A model aircraft's motor cannot be screwed straight to its plastic mount, because the boom's socket blocks the way to the screws. We need an adapter between the two.

All positions are from the motor's axis. The motor is 28 mm in diameter. Its face has four M3 threads, 4.5 mm deep: two at 8 mm radius (45 and 225 degrees) and two at 9.5 mm (135 and 315). Their screws are M3 × 6 and go in from the adapter's back before the mount is fitted. A 6.5 mm collar on the shaft turns in the middle and passes through.

The mount has four clearance holes on a 34 mm circle, at 45 degrees and every 90 from there. Its face also has a pocket, 6.4 mm wide and 2 mm deep, for the head of each motor screw, and an 8.5 mm hole in the middle for the end of the collar. M3 × 8 screws come forward through its 5 mm thickness, and we want no loose nuts beside the motor.

Peak torque is 0.13 N·m, thrust about 6 N. 50 a year.

Without loose nuts, the adapter itself must hold the threads for the mount's screws, so it is metal. I take 5052-H32 sheet, 3.04 mm thick. That gives six turns of M3, uses the 3 mm of screw that comes through the mount, and leaves the motor's screws about 3 mm in their own threads.

Both sets of holes lie on the same two diagonals, so the shape is a cross. A 27 mm hub stays within the motor's outline. Two crossed bars, 7 mm wide and 41 mm long with round ends, reach the outer holes and leave 2 mm of metal round each thread. The corners between them would only add mass.

The middle hole is 8.5 mm, 1 mm clear of the turning collar all round. The motor's holes are 3.3 mm. The load is small: 0.13 N·m over four screws at 17 mm is about 2 N each.

A laser cuts the outline and plain holes. The four outer holes are drilled and tapped.

The model, in FreeCAD:

```python
"""Cross plate."""

import math
import FreeCAD as App
import Part
from FreeCAD import Vector

CROSS_T, CROSS_W, CROSS_HUB_D, CROSS_PCD, CROSS_BORE, M3_HOLE = 3.04, 7, 24, 34, 8.5, 3.3
MOTOR_HOLES = ((8, 45), (9.5, 135), (8, 225), (9.5, 315))  # radius, angle


def sin(degrees):
    return math.sin(math.radians(degrees))


def cos(degrees):
    return math.cos(math.radians(degrees))


def slot(length, width, height):
    """Slot along x, centred on the origin, with length between its end centres."""
    x, r = length / 2, width / 2
    wire = Part.Wire([
        Part.LineSegment(Vector(-x, -r, 0), Vector(x, -r, 0)).toShape(),
        Part.Arc(Vector(x, -r, 0), Vector(x + r, 0, 0), Vector(x, r, 0)).toShape(),
        Part.LineSegment(Vector(x, r, 0), Vector(-x, r, 0)).toShape(),
        Part.Arc(Vector(-x, r, 0), Vector(-x - r, 0, 0), Vector(-x, -r, 0)).toShape(),
    ])
    return Part.Face(wire).extrude(Vector(0, 0, height))


def hole(radius, x=0, y=0):
    return Part.makeCylinder(radius, CROSS_T + 2, Vector(x, y, -1))


# The cross is built along x and y, then turned onto the diagonals
arm = slot(CROSS_PCD, CROSS_W, CROSS_T)
hub = Part.makeCylinder(CROSS_HUB_D / 2 + 1.5, CROSS_T)
part = hub.multiFuse([arm, arm.rotated(Vector(0, 0, 0), Vector(0, 0, 1), 90)]).removeSplitter()
part = part.rotated(Vector(0, 0, 0), Vector(0, 0, 1), 45)

holes = [hole(CROSS_BORE / 2)]
holes += [hole(M3_HOLE / 2, r * cos(a), r * sin(a)) for r, a in MOTOR_HOLES]
for angle in (45, 135, 225, 315):  # M3
    holes.append(hole(1.5, CROSS_PCD / 2 * cos(angle), CROSS_PCD / 2 * sin(angle)))

result = part.cut(holes)
Part.show(result)
```
